Behind a window in a console's front sits a small control unit: four lamps, four keys and a buzzer knob. This part is its face and carries its circuit board.

Datum: the window's middle, on the inside of the front sheet. The window is 106 mm wide and 115 high. The face is to lie 2 mm behind the sheet.

- Keys and lamps have 16 mm square caps, in columns 11.5 and 34.5 mm left and right; lamps 19 mm below the middle, keys 42. The keys travel 2 mm at 3 N.
- The knob's 6 mm shaft is 34 mm above the middle.
- The board, 104 × 138 mm, stands on four press-in standoffs with 4.2 mm shanks, 45 mm to each side and 63 mm up and down. Its front is 14 mm behind the face.
- Two frame rails, 38.5 mm behind the sheet, have M4 nuts 40 mm to each side, 93 mm below and 120 mm above.
- A post stands 62.5 mm to the right.

Wiped with alcohol; 60 a year.

The face must stand 36.5 mm ahead of the rails with a board behind it, which a hat section gives in one piece. It is laser cut from 1.5 mm DC01, folded four times and powder coated.

- The face is 122 × 156 mm, so it runs 8 mm past the window at each side and 20.5 mm above and below; no edge shows. The post on the right stays 1.5 mm clear.
- The standoffs, 63 mm from the middle, fall outside the window's 57.5 mm, so the front sheet hides them.
- Keys and lamps pass 18 mm square openings with 1 mm of play all round. At 23 mm pitch, 5 mm bars remain between them. The knob's shaft has an 8 mm hole, which the knob covers.
- The webs leave 7.5 mm above and below the board.
- The feet lie flat on the rails and have 4.5 mm holes that are reached from the front, before the front sheet goes on.

The model, in build123d:

```python
"""Indicator plate.

The origin is the window's middle on the plate's front face, 2 mm behind the inside of the front sheet; x runs right, y up and z forward.
"""

from typing import NamedTuple
from build123d import *

UP = (0, 0, 1)
RIGHT = (1, 0, 0)
FRONT = (0, -1, 0)
SIDES = (-1, 1)
HANGING = (Align.CENTER, Align.CENTER, Align.MAX)


def facing(way, origin=(0, 0, 0)):
    """A plane that looks along way; on an upright one, y points up."""
    return Plane(origin, x_dir=RIGHT if way[2] else (-way[1], way[0], 0), z_dir=way)


def at(x, y, z, way=UP):
    return Location(facing(way, (x, y, z)))


class Screws(NamedTuple):
    """Like screws, each placed by the face under its head."""
    standard: str
    d: float
    length: float
    places: list


PAN_HEAD = "ISO7045"
TAPPING_D = 2.9
CLEARANCE = {2.5: 2.9, TAPPING_D: 3.4, 3: 3.4, 4: 4.5, 5: 5.5, 6: 6.6, 8: 9, 10: 11, 16: 17.5}
HEIGHT = 1850
SKIN = 1.5  # covers
TUBE_W = 25
TUBE_H = 40
FRAME_TOP = HEIGHT - 2 * SKIN
TOP_RAIL_Z = FRAME_TOP - TUBE_H / 2
SCREEN_RAIL_Z = (1195, 1620)
FRONT_RAIL_FACE = TUBE_H - TUBE_W
FRONT_FACE = -25
FRONT_INSIDE = FRONT_FACE + SKIN
PANEL_X = 211
PANEL_Z = 1707
PANEL_FACE, PANEL_W, PANEL_HIGH = FRONT_INSIDE + 2, 122, 156
PANEL_AT = at(PANEL_X, PANEL_FACE, PANEL_Z, FRONT)
KEY = 16
KEY_PITCH = 23
KEY_ROW = -42
LAMP_ROW = -19
KEY_X = [(k - 1.5) * KEY_PITCH for k in range(4)]
KNOB_ROW = 34
KNOB_SHAFT = 6
STANDOFF_D = 4.2
PANEL_POSTS = [(i * 45, j * 63) for i in SIDES for j in SIDES]
PANEL_SCREWS = Screws(PAN_HEAD, 4, 10, [at(PANEL_X + s * 40, FRONT_RAIL_FACE - SKIN, z, FRONT) for s in SIDES for z in (SCREEN_RAIL_Z[1] - 6, TOP_RAIL_Z)])


def fold(points, t, r=None):
    """Section of a folded sheet. The points follow one face, the metal lies to their left; r is the inside radius, t if left out."""
    r = r or t
    spots = [Vector(*p) for p in points]
    ways = [(b - a).normalized() for a, b in zip(spots, spots[1:])]
    lefts = [Vector(-w.Y, w.X) for w in ways]
    others = [p + (a + b) * (t / (1 + a.dot(b))) for p, a, b in zip(spots, [lefts[0], *lefts], [*lefts, lefts[-1]])]
    with BuildSketch() as section:
        with BuildLine():
            Polyline(*spots, *others[::-1], close=True)
        make_face()
        for spot, other, a, b in zip(spots[1:], others[1:], ways, ways[1:]):
            outer, inner = (spot, other) if a.cross(b).Z > 0 else (other, spot)
            fillet(section.vertices().sort_by_distance(inner)[0], r)
            fillet(section.vertices().sort_by_distance(outer)[0], r + t)
    return section.sketch


def drill(piece, where, places, d, depth, sink=None):
    """Holes down from those of the product's places that meet the piece, which stands at where; sink is the width of a countersink."""
    room = piece.part.bounding_box()
    near = []
    for place in places:
        own = where.inverse() * place
        ends = own.position, (own * Pos(0, 0, -depth)).position
        if all(min(a, b) < high and max(a, b) > low for a, b, low, high in zip(*ends, room.min, room.max)):
            near.append(own)
    with Locations(*near):
        Cylinder(d / 2, depth, align=HANGING, mode=Mode.SUBTRACT)
        if sink:
            Cone(0, sink / 2, sink / 2, align=HANGING, mode=Mode.SUBTRACT)


def clear(piece, where, *sets):
    for screws in sets:
        drill(piece, where, screws.places, CLEARANCE[screws.d], screws.length)


foot, half = PANEL_FACE - FRONT_RAIL_FACE, PANEL_HIGH / 2 - SKIN
with BuildPart() as plate:
    extrude(Plane.YZ * fold([(SCREEN_RAIL_Z[1] - 17 - PANEL_Z, foot), (-half, foot), (-half, -SKIN), (half, -SKIN), (half, foot), (TOP_RAIL_Z + 14 - PANEL_Z, foot)], SKIN), amount=PANEL_W / 2, both=True)
    with BuildSketch():
        with Locations(*[(x, y) for x in KEY_X for y in (KEY_ROW, LAMP_ROW)]):
            RectangleRounded(KEY + 2, KEY + 2, 1)
        with Locations((0, KNOB_ROW)):
            Circle(KNOB_SHAFT / 2 + 1)
        with Locations(*PANEL_POSTS):
            Circle(STANDOFF_D / 2)
    extrude(amount=-SKIN, mode=Mode.SUBTRACT)
    clear(plate, PANEL_AT, PANEL_SCREWS)

result = plate.part
```
